- Top shell of a 43 g toy quadcopter: hides and protects the electronics, and shows which way is forward (-y). Datum: centre, floor at z = 0; mm.
- Sits on a 0.8 deck, top z 19.3, with 1.8 through holes at (±33, 0) and (0, ±33), reached from below.
- Meets four ring guards centred on (±30, ±30): radius 27.2 at z 19.3, 26.5 at z 22, 24.5 at z 24.4.
- Propellers on those centres: radius 20, blades up to z 25.3. Keep at least 3 clear.
- Inside: leads arch to z 34.5, up to 15 from the centre; an aerial at z 38.5 runs from y 11 to y -6.
- Height limit z 50.
- Falls from 1.5 m, sometimes upside down (0.64 J). Seen close up, so no marks on the outside.
- Yearly need: 200,000.

The shell must clear the aerial, fill the gaps between the rings and take falls on its head. Polypropylene, injection moulded with a 0.8 mm wall, keeps it light and lets it dent without cracking. A polished cavity gives the outer face.

A round hump rises to z 44.6. Four arms run out between the rings, and their edges rest on the rings' flanks. Beside each propeller the skirt stands 24.7 mm from the axis, 4.7 mm from the blade tips.

Four 3 mm bosses take 1.4 x 5 mm screws from below, 4.2 mm deep. The side pilots are 4.7 mm deep against 5.7 mm at front and rear, because the arms are lower there.

A recessed eye marks the front. It looks up 22 degrees and its socket flares 25 degrees, so a slide can leave straight forward. The ceiling is flat inside for an ejector.

The model, in CadQuery:

```python
"""Canopy."""

import math
import cadquery as cq

ROTOR_PITCH = 60
ROTOR_REACH = ROTOR_PITCH / math.sqrt(2)
CORNERS = [cq.Location((0, 0, 0), (0, 0, 1), turn) * cq.Location((-ROTOR_REACH, 0, 0)) for turn in (135, 45, -45, -135)]
RING_Z = 18.5
DECK_T = 0.8
DECK_Z = RING_Z + DECK_T
RING_R = 27.2
FLANK_MID, FLANK_TOP = (26.5, 22), (24.5, 24.4)
BOSS_REACH = 33
CROSS = ((1, 0), (0, 1), (-1, 0), (0, -1))
CANOPY_BOSSES = [(BOSS_REACH * x, BOSS_REACH * y) for x, y in CROSS]
SCREW_D = 1.4
PILOT_D = 1.1
PILOT_DEPTHS = (4.7, 5.7, 4.7, 5.7)
BOSS_D = 3
CANOPY_T, CEILING_Z = 0.8, 43.5  # the ceiling is a flat for the ejector
CANOPY_RIBS = {
    0: ((1.5, 44.6), (8, 44.6), (15.4, 44.2), (19.4, 40.3), (21.8, 33.8), (24.5, 29), (30, 26.5), (37, 25.1), (41.6, 22.8), (43.7, 18.5), (44.2, 12)),
    22: ((1.5, 44.6), (7.8, 44.4), (14.9, 43.1), (18.1, 39.1), (19.3, 33), (20.5, 27.2), (26, 24.4), (35, 22.6), (42.7, 20.4), (46.8, 16.8), (48, 12)),
    45: ((1.5, 44.6), (7.2, 44.1), (13, 41.8), (15.6, 37.2), (16.5, 31.2), (17.6, 25.5), (22.5, 22.3), (33, 20), (44, 17.5), (50, 15), (52, 12)),
    90: ((1.5, 44.6), (6.8, 43.7), (12.1, 41), (15.5, 36.2), (17.7, 30.6), (22, 27.2), (28.5, 25.7), (35, 24.4), (39.3, 22), (41.2, 18), (41.7, 12)),
    135: ((1.5, 44.6), (6.7, 43.5), (12, 40.5), (15.5, 36), (17, 30.6), (17.8, 25.5), (22.5, 22.3), (33, 20), (44, 17.5), (50, 15), (52, 12)),
    180: ((1.5, 44.6), (7.2, 43.5), (13, 40.6), (17.4, 36), (20.2, 30.8), (24, 27.6), (30, 26.3), (37, 25.1), (41.6, 22.8), (43.7, 18.5), (44.2, 12)),
}
SKIRT_R, SKIRT_LEAN = 24.7, 0.02  # the canopy's edge beside each ring's crown
EYE_Y, EYE_Z, EYE_TILT, EYE_D, EYE_FLARE, EYE_BALL_H, EYE_REACH = -17.8, 37.4, 22, 10.2, 25, 1.6, 3.8


def at_corners(body):
    """The body, once at each rotor."""
    return cq.Workplane().newObject([body.val().moved(corner) for corner in CORNERS])


def above(workplane):
    """A block that fills all the room above a workplane."""
    return workplane.box(200, 200, 100, centered=(True, True, False))


def cap(r, z, height):
    """The arc of a ball's cap, from its rim at (r, z) to the axis."""
    ball = (r * r + height * height) / (2 * height)
    return (r / 2, z + height - ball + math.sqrt(ball * ball - r * r / 4)), (0, z + height)


def contour(points, angles):
    """A closed, symmetric curve through points that begin at the tail, where it runs across the craft."""
    across = cq.Vector(-math.radians(points[0].y), 0, 0)
    edge = cq.Edge.makeSpline([*points, points[0]], tangents=[across, across], parameters=angles, scale=False)
    return cq.Wire.assembleEdges([edge])


def rib_curve(angle):
    """The canopy's rib at an angle from the nose."""
    turn = math.radians(angle - 90)
    points = [cq.Vector(r * math.cos(turn), r * math.sin(turn), z) for r, z in CANOPY_RIBS[abs(angle)]]
    return cq.Edge.makeSpline(points, parameters=list(range(len(points))))


def hump(wall=0.0):
    """The canopy's skin before the rings are cut from it; with a wall, the room inside it."""
    if wall:
        skin, steps = max(hump().Faces(), key=lambda face: face.Area()), 36
        u0, u1, v0, v1 = skin._uvBounds()
        rows = []
        for v in range(steps + 1):
            row = []
            for u in range(steps):
                normal, point = skin.normalAt(u0 + (u1 - u0) * u / steps, v0 + (v1 - v0) * v / steps)
                row.append(point - normal * wall)
            rows.append(row)
        for k in (0, -1):
            low = min(p.z for p in rows[k])
            rows[k] = [cq.Vector(p.x, p.y, low) for p in rows[k]]
        return cq.Solid.makeLoft([contour(row, [360 * u / steps for u in range(steps + 1)]) for row in rows])
    angles, last = sorted({*CANOPY_RIBS, *(-angle for angle in CANOPY_RIBS)}), len(CANOPY_RIBS[0]) - 1
    ribs = [rib_curve(angle) for angle in angles[:-1]]
    return cq.Solid.makeLoft([
        contour([rib.positionAt(step / 2, mode="parameter") for rib in ribs], [angle + 180 for angle in angles])
        for step in range(2 * last + 1)
    ])


def ring_seat():
    """A ring's flank, on which the canopy's edge lies."""
    return (
        cq.Workplane("XZ")
        .moveTo(0, 10)
        .lineTo(RING_R, 10)
        .lineTo(RING_R, DECK_Z)
        .threePointArc(FLANK_MID, FLANK_TOP)
        .lineTo(0, FLANK_TOP[1])
        .close()
        .revolve(360, (0, 0, 0), (0, 1, 0))
    )


def skirt(wall=0.0):
    """What stays open over a ring; the canopy's skirt stands round it, and so much further out is the skirt's inside."""
    r, z = SKIRT_R + wall, FLANK_TOP[1]
    return (
        cq.Workplane("XZ")
        .polyline([(0, 10), (r - SKIRT_LEAN * (z - 10), 10), (r + SKIRT_LEAN * (50 - z), 50), (0, 50)])
        .close()
        .revolve(360, (0, 0, 0), (0, 1, 0))
    )


EYE_PLANE = cq.Plane(
    (0, EYE_Y, EYE_Z),
    (1, 0, 0),
    (0, -math.cos(math.radians(EYE_TILT)), math.sin(math.radians(EYE_TILT))),
)


def eye_socket():
    """The flared socket, with the eyeball standing on its floor."""
    r, mouth = EYE_D / 2, EYE_D / 2 + EYE_REACH * math.tan(math.radians(EYE_FLARE))
    socket = (
        cq.Workplane("XZ")
        .moveTo(0, EYE_REACH)
        .lineTo(mouth, EYE_REACH)
        .lineTo(r, 0)
        .lineTo(r - 0.3, 0)
        .threePointArc(*cap(r - 0.3, 0, EYE_BALL_H))
        .close()
        .revolve(360, (0, 0, 0), (0, 1, 0))
    )
    return cq.Workplane(obj=socket.val().moved(EYE_PLANE.location))


def canopy_room():
    """The canopy's inside, with the back of the eye and four screw bosses left standing."""
    r = EYE_D / 2 + 2
    eye = (
        cq.Workplane("XZ")
        .moveTo(-r - 0.3, EYE_Z + 12)
        .lineTo(-r, EYE_Z)
        .threePointArc((0, EYE_Z - r + 0.9), (r, EYE_Z))
        .lineTo(r + 0.3, EYE_Z + 12)
        .close()
        .extrude(ROTOR_PITCH / 2)
        .intersect(above(cq.Workplane(EYE_PLANE).workplane(offset=-CANOPY_T)))
    )
    inside = (
        cq.Workplane(obj=hump(CANOPY_T))
        .cut(above(cq.Workplane("XY", origin=(0, 0, CEILING_Z))))
        .cut(eye)
        .cut(at_corners(skirt(CANOPY_T)))
    )
    for (x, y), depth in zip(CANOPY_BOSSES, PILOT_DEPTHS):
        foot = cq.Vector(x, y, DECK_Z)
        boss = cq.Solid.makeCone(BOSS_D / 2, BOSS_D / 2 + 0.15, 8, foot)
        lead_in = cq.Solid.makeCone(SCREW_D / 2 + 0.05, PILOT_D / 2, 0.2, foot)
        pilot = cq.Workplane("XY", origin=(x, y, DECK_Z)).circle(PILOT_D / 2).extrude(depth)
        inside = inside.cut(cq.Workplane(obj=boss)).union(cq.Workplane(obj=lead_in)).union(pilot)
    return inside


def canopy_skin():
    return cq.Workplane(obj=hump()).cut(at_corners(skirt()))


def make_canopy():
    return (
        canopy_skin()
        .intersect(above(cq.Workplane("XY", origin=(0, 0, DECK_Z))))
        .cut(at_corners(ring_seat()))
        .cut(canopy_room())
        .cut(eye_socket())
    )


result = make_canopy()
```
